In a robot arm's linkage, a heavy rod swings in a fork on a sealed spherical roller bearing, 50 × 90 × 28 mm. Something on each side must keep the bearing's inner ring in the middle of the fork and keep grit out of the rod's eye. Measured from the bearing's middle, its ring ends at 14 mm, the rod's face lies at 36 mm and the fork's machined face at 40 mm; outside a 68 mm circle the fork's cast wall lies at 43 mm. The shaft is 50 mm, the inner ring's shoulder is 62 mm across, and the eye is open to 90 mm on one side and 80 mm on the other. The rod's main load goes through the bearing, so only side forces arrive here. Each robot has two such joints, so 3,200 a year.

One turned piece can be both spacer and cover. Its hub is 60 mm across, just under the inner ring's 62, so it presses on that ring alone. It fills the space from 14 to 39.9 mm. With one on each side the stack is 79.8 mm in an 80 mm fork, so it slides in without force and leaves 0.2 mm of float. That needs close lengths: at the usual ±0.2 mm for turned work, two washers could bring the stack to 80.2 mm. So I hold the 25.9 mm length to ±0.05 mm, and the fork must be machined to 80 mm, +0.1/0; at worst 0.1 mm of float is left.

The flange is 98 mm across and 2.9 mm thick. It overlaps even the 90 mm opening by 4 mm all round and stands 1 mm off the swinging rod, so it screens the eye without rubbing while the rod stands square. With a spherical bearing at each end, the rod can also roll about its own length; after 1.2° its face touches the flange's rim, which stops it there. Expect worn paint at that spot.

The bore is 50.2 mm, to pass the shaft freely. I turn it from C45 tube and part it off; at 3,200 a year that is short lathe work with no tooling. The flange is painted, since its rim is exposed. The bore and the faces that press on the ring and the fork are masked: four coats of 0.06 mm would take up all the float.

CAD program (CadQuery, mm):

```python
"""Thrust washer. With its cover flange."""

import cadquery as cq

FORK_IN = 40
FORK_SHAFT = 50
PARALLEL_BEARING_W = 28

START = PARALLEL_BEARING_W / 2
FLANGE_Z = FORK_IN - 3
END = FORK_IN - 0.1
SLEEVE_D = 60
FLANGE_D = 98


def is_outer_corner(edge):
    """True for every round edge but the inner corner between sleeve and flange."""
    at_flange = abs(edge.Center().z - FLANGE_Z) < 1e-4
    on_sleeve = abs(edge.radius() - SLEEVE_D / 2) < 1e-4
    return not (at_flange and on_sleeve)


result = (
    cq.Workplane("XY", origin=(0, 0, START))
    .circle(SLEEVE_D / 2)
    .extrude(FLANGE_Z - START)
    .faces(">Z")
    .workplane()
    .circle(FLANGE_D / 2)
    .extrude(END - FLANGE_Z)
    .faces(">Z")
    .workplane()
    .hole(FORK_SHAFT + 0.2)
    # its outer corners are chamfered
    .edges("%CIRCLE")
    .filter(is_outer_corner)
    .chamfer(0.5)
)
```
